Between the machine's two working bays stands the operator's column. This is the shell of its upper half; we need 120 a year.

Datum: the middle of the front face, at the lower edge. The lower half has the same outline: 396 wide, with 28 mm chamfers at the front. The roof's underside is 632.5 up. Steel plates, welded in at top and bottom, reach 150 mm back from the front face.

The front carries:
- three 22 mm push buttons at x = -46, -6 and 43, 356.5 up;
- a keyboard shelf, M5 screws at x = ±118, 128.5 and 157.5 up, with a 5 mm plate behind;
- a monitor of 2.6 kg, M5 screws at x = ±88, 554.5 and 609.5 up;
- the monitor's leads, 220 V among them, through a 24 mm grommet at x = 125, 579.5 up;
- the column's earth lead, on an M5 stud welded to the inside at x = -80, 69.5 up.

A person leaning on the shelf's edge, 200 mm out, adds 200 N. The inside must stay reachable from behind.

Access from behind rules out a closed box, so the shell is a U of 2 mm DC01. Four bends of 45 degrees form the chamfers and turn the sides back. The sides end 170 mm behind the front face, 20 mm past the welded plates, which close the U at both ends and keep it from spreading.

Leaning on the shelf puts 200 N x 0.2 m = 40 N m into the front. Sheet of 2 mm would dent at the screws by itself, so it relies on the plate behind; the shell has only 5.5 mm clearance holes there.

The monitor's four holes are also 5.5 mm. The buttons get 22.3 mm, and the grommet 24 mm. All are laser cut in the flat, so their positions do not depend on the bends.

The shell is 632.5 mm high. It is powder coated after the plates and the earth stud are welded in; the stud's thread and flange are masked, so that the earth lug meets bare metal.

CAD program (CadQuery, mm):

```python
"""Front upper column, in the machine's frame: the front face is y = -680, its lower edge z = 765.5."""

import math

import cadquery as cq

CLEAR = {2: 2.4, 2.5: 2.9, 3: 3.4, 4: 4.5, 5: 5.5, 6: 6.6, 8: 9, 10: 11}  # ISO 273 medium holes
COLUMN_W = 198
COLUMN_Y = 680
CHAMFER = 28
SEAM_Z = 765
EAVE_Z = 1400
SHEET = 2
SEAM = 0.5
RETURN_Y = 510  # where the sides end, from the machine's middle
PORT_D = 24
BUTTON_Z = 1122
BUTTON_X = (-46, -6, 43)
BUTTON_HOLE = 22.3
BRACKET_SCREWS = [(x, z) for x in (-118, 118) for z in (894, 923)]
MONITOR_SCREWS, MONITOR_PORT = [(x, z) for x in (-88, 88) for z in (1320, 1375)], (125, 1345)

UPPER_Z = (SEAM_Z + SEAM, EAVE_Z - SHEET)


def prism(inset, radius):
    """The column's filled outline, moved inward by inset, with its four bends rounded."""
    w, y = COLUMN_W - inset, COLUMN_Y - inset
    c = CHAMFER - inset * (1 - math.tan(math.radians(22.5))) 
    line = [(-w, -RETURN_Y), (-w, c - y), (c - w, -y), (w - c, -y), (w, c - y), (w, -RETURN_Y)]
    return (
        cq.Workplane("XY", origin=(0, 0, UPPER_Z[0]))
        .polyline(line)
        .close()
        .extrude(UPPER_Z[1] - UPPER_Z[0])
        .edges("|Z and (not >Y)")
        .fillet(radius)
    )


# bent sheet, inside radius equal to its thickness
column = prism(0, 2 * SHEET).cut(prism(SHEET, SHEET))

front = cq.Workplane("XZ", origin=(0, -COLUMN_Y, 0))
column = (
    column.copyWorkplane(front)
    .pushPoints([(x, BUTTON_Z) for x in BUTTON_X])
    .hole(BUTTON_HOLE, SHEET)
    .copyWorkplane(front)
    .pushPoints(BRACKET_SCREWS + MONITOR_SCREWS)
    .hole(CLEAR[5], SHEET)
    .copyWorkplane(front)
    .pushPoints([MONITOR_PORT])
    .hole(PORT_D, SHEET)  # for the monitor's leads
)

result = column
```
